Under a grill's heated plate, something must carry the plate, throw its heat back and lead stray fat to a drawer. 30,000 a year. Origin at the centre, at the level where the plate's feet stand; x rearward, mm.
- Eight feet, 4 wide, are centred on (±150, ±72) and (±45, ±156) and bear on their outer ends, which reach 7.7 further out. Their noses reach 12 down; the noses' outer faces, on 297.6 x 309.6 at z 0, lean inward 8° for the first 5 and need about 1 of play to a wall that locates them.
- Load 130 N down, 40 N sideways.
- Posts below take 3.5 screws at (±159, ±100) and (0, ±165).
- The drawer is open from x 10 to 186, y ±75. Its guides reach up to z -33.
- Fat from the plate also falls at x 168 and beyond, and must pass freely.
- At the corner (142, -160) a socket's end, 76 wide, faces inward square to a 38° diagonal.
- About 140 °C.

A shallow pan with a flange does all three jobs in one pressing. Zinc-coated steel, 0.6 mm thick, reflects heat, stands 140 °C and draws easily.

The pan is 300 x 312 mm at the flange, and its walls lean 8 degrees like the upper faces of the noses. They leave 1.2 mm of play and take the sideways push. The flange is 16 mm wide. It carries feet and screws, and ends at x 166, so the plate's rear drip falls past it.

Corners of 55 mm radius in the pan, 71 mm at the flange, keep clear of the socket and help the draw. The floor's radius is 5 mm.

The floor lies 26 mm deep in the middle and falls 1.5 degrees rearward to a 10 x 110 mm slot at x 135, over the drawer. Its lowest point stays above the drawer's guides. Slot and screw holes are pierced after drawing.

CAD program (CadQuery, mm):

```python
"""Heat shield. z = 0 is the flange's underside, 0.6 below the level where the plate's feet stand."""

from math import radians, tan
import cadquery as cq

SHIELD, SHIELD_T, SHIELD_FLANGE, SHIELD_DRAFT = (300, 312, 26, 55), 0.6, 16, 8  # length, width, depth, corner
SHIELD_FALL, SHIELD_DRAIN, SHIELD_DRAIN_X = 1.5, (10, 110), 135
SHIELD_POSTS = [(x, y) for x in (-159, 159) for y in (-100, 100)] + [(0, -165), (0, 165)]


def slope(angle):
    return tan(radians(angle))


def oblong(length, width, radius):
    return cq.Sketch().rect(length, width).vertices().fillet(radius)


def pan_tool(size, flange, t, side, draft, fall=0):
    """A drawn pan's room (side 0) or its outside (side 1), under a slab; the flange's underside is z = 0. The floor falls toward +x."""
    length, width, depth, corner = size
    top, out = t - side * t, side * t * slope(45 - draft / 2)
    plane = cq.Workplane("XY", origin=(0, 0, top))

    above_floor = (
        cq.Workplane("XY")
        .box(2 * length, 2 * width, 3 * depth, centered=(True, True, False))
        .rotate((0, 0, 0), (0, 1, 0), fall)
        .translate((0, 0, top - depth))
    )
    pan = (
        plane.placeSketch(oblong(length + 2 * out, width + 2 * out, corner + out))
        .extrude(-2 * depth, taper=draft)
        .intersect(above_floor)
        .faces("<Z")
        .edges()
        .fillet(5 + side * t)
    )
    slab = plane.placeSketch(oblong(length + 2 * flange, width + 2 * flange, corner + flange)).extrude(5)
    tool = pan.union(slab)

    # Where the pan rises from its slab
    underside = tool.faces("|Z").faces("<Z").val()
    return tool.newObject(underside.innerWires()).edges().fillet(2.5 + top)


def shield_tool(flange, side):
    return pan_tool(SHIELD, flange, SHIELD_T, side, SHIELD_DRAFT, fall=SHIELD_FALL)


def make_shield():
    """What drips on it runs to a slot over the drip tray."""
    drain = (
        cq.Workplane("XY", origin=(SHIELD_DRAIN_X, 0, 0))
        .placeSketch(oblong(*SHIELD_DRAIN, 4))
        .extrude(2 * SHIELD[2], both=True)
    )
    posts = cq.Workplane("XY").pushPoints(SHIELD_POSTS).circle(2).extrude(2 * SHIELD[2], both=True)
    return (
        shield_tool(SHIELD_FLANGE, 1)
        .cut(shield_tool(SHIELD_FLANGE + 5, 0))
        .cut(drain)
        .cut(posts)
    )


result = make_shield()
```
